Please design the foot plate of a robot's stand. The stand is a round steel tube, 600 mm outside with a 6 mm wall, welded upright on the plate's centre. The plate is held to a concrete floor with M16 anchors and also takes two M16 levelling studs. Robot and stand weigh 360 kg together. An emergency stop of the arm tips the stand with up to 5,500 N m at the floor, from any direction. The plate has to stay within a 1.1 m circle, and every anchor must be reachable with a socket from above once the tube is on. It stands in a workshop with coolant on the floor. We build 800 a year.

The tipping moment sets the anchor circle. With eight anchors on 860 mm, the worst one pulls 4 x 5,500 / (8 x 0.86) = 3,200 N, which is little for M16. The circle lies 130 mm outside the tube, so a socket fits easily, and the plate ends at 980 mm.

That lever bends the plate with 3,200 x 130 = 416,000 N mm. Spread over an eighth of the tube's circumference, 236 mm, a 15 mm plate sees about 47 MPa. S235 is enough and welds well to the tube.

A 500 mm hole in the middle saves 23 kg and still leaves 44 mm inside the tube's wall. Outline, hole and the eight 18 mm anchor holes are laser cut in one go. Two M16 threads for the levelling studs go right through, and the top outer edge gets a 0.5 mm chamfer. The plate is painted after welding.

CAD program (CadQuery, mm):

```python
"""Floor disc."""

import cadquery as cq

LEAD_IN = 0.5
CLEARANCE = {3: 3.4, 4: 4.5, 5: 5.5, 6: 6.6, 8: 9, 10: 11, 12: 13.5, 16: 18, 20: 22}
DISC_D, DISC_T, DISC_HOLE, ANCHOR_CIRCLE = 980, 15, 500, 860
STUDS = [(-372, 215), (400, 85)]  # levelling studs

disc = (
    cq.Workplane("XY")
    .circle(DISC_D / 2)
    .extrude(DISC_T)
    .faces(">Z")
    .edges()
    .chamfer(LEAD_IN)
    .faces(">Z")
    .workplane(origin=(0, 0, DISC_T))
    .hole(DISC_HOLE)
    .polarArray(ANCHOR_CIRCLE / 2, 0, 360, 8)
    .hole(CLEARANCE[16])
    .pushPoints(STUDS)
    .hole(16)
)

result = disc
```
